A robot's upper rod keeps its wrist level. Each end of the rod turns on a pin that is held at one side only, in a cast aluminium boss.

All distances are from the boss's outer face, where the pin goes in. The boss is at least 112 mm across, with a 55 mm H7 bore 102 mm long and six M8 threads on a 73 mm circle. The rod's eye begins at 106 mm. A seal there runs on a 55 mm surface from 107 to 115 mm. Two 32009 tapered roller bearings (45 mm bore) follow, with outer faces at 116 and 177 mm and a loose spacer between them. An M45×1.5 nut, 13 mm wide, closes the row. The eye's cap allows the pin to reach 198 mm.

The rod pulls with up to 7 kN, and twice that in an emergency stop. 400 a year.

The bearings are clamped between a shoulder and the nut, so the pin has two diameters. The thick part, 54.96 mm, fills the boss and runs on to 116 mm. It serves as the seal's surface, and its end is the shoulder.

The journal is ground to 44.98 mm. The inner rings slide on by hand, and the nut clamps them through the spacer. The thread is turned slightly smaller, at 44.96 mm, so that the rings pass over it. The pin ends at 194.5 mm, which gives the nut full threads and stays 3.5 mm clear of the cap.

Strength is no problem. The pull acts midway between the bearings, 30.5 mm beyond the shoulder: 14,000 × 30.5 / 8,950 mm³ = 48 MPa in tempered 42CrMo4.

A flange of 92 × 12 mm stops the pin from turning or sliding out. Its six M8 heads are sunk 8 mm, flush with the face. The pin is turned from bar and blackened.

CAD program (FreeCAD, mm):

```python
"""Front pin. z = 0 is the boss's outer face; the pin goes in toward -z, and its flange stands out to z = 12."""

import FreeCAD as App
import Part
from FreeCAD import Vector
import math

PLAY = 0.02  # off the radius of a shaft in an H7 bore
CLEARANCE = 9
COUNTERBORE = 14

# 32009, GUK 9
BEARING_BORE = 45
SEAL_SHAFT = 55
NUT_WIDTH, NUT_PITCH = 13, 1.5
ROD_BEARING_AT = (10, 71)  # the outer faces of the two cones, from the mouth
FRONT_REACH = 106
PIN_FLANGE = 46


def polar(radius, angle):
    return radius * math.cos(math.radians(angle)), radius * math.sin(math.radians(angle))


JOURNAL = -0.01  # g6, on the radius: the cones slide on, and the nut clamps them and their spacer against the shoulder
THREAD_UNDER = 0.02  # off the radius of a thread that a cone slides over

# From a nut's seat to the end of its shaft: two full threads and a chamfer stand through.
through_nut = NUT_WIDTH + 2 * NUT_PITCH + 1.5

body = SEAL_SHAFT / 2 - PLAY
journal = BEARING_BORE / 2
nut = FRONT_REACH + ROD_BEARING_AT[1]
end = -nut - through_nut
shoulder = -FRONT_REACH - ROD_BEARING_AT[0]
thread = journal - THREAD_UNDER
seat = journal + JOURNAL
groove = journal - 1.3

# Half section from the bottom up, as (radius, z)
outer = [
    (0, end),
    (thread - 1.2, end), (thread, end + 1.2),
    (thread, 1 - nut), (groove, 1 - nut), (groove, 4 - nut),
    (seat, 4 - nut), (seat, shoulder),
    (body - 1, shoulder), (body, shoulder + 1),
    (body, 0),
    (PIN_FLANGE - 0.5, 0), (PIN_FLANGE, 0.5),
    (PIN_FLANGE, 11), (PIN_FLANGE - 1, 12),
    (0, 12),
]
section = Part.Face(Part.makePolygon([Vector(r, 0, z) for r, z in outer + outer[:1]]))
pin = section.revolve(Vector(0, 0, 0), Vector(0, 0, 1), 360)

# Pin screws: counterbored holes through the flange
holes = []
for k in range(6):
    x, y = polar(36.5, 360 * k / 6)
    holes.append(Part.makeCylinder(CLEARANCE / 2, 14, Vector(x, y, -1)))
    holes.append(Part.makeCylinder(COUNTERBORE / 2, 9, Vector(x, y, 4)))

result = pin.cut(holes)
Part.show(result)
```
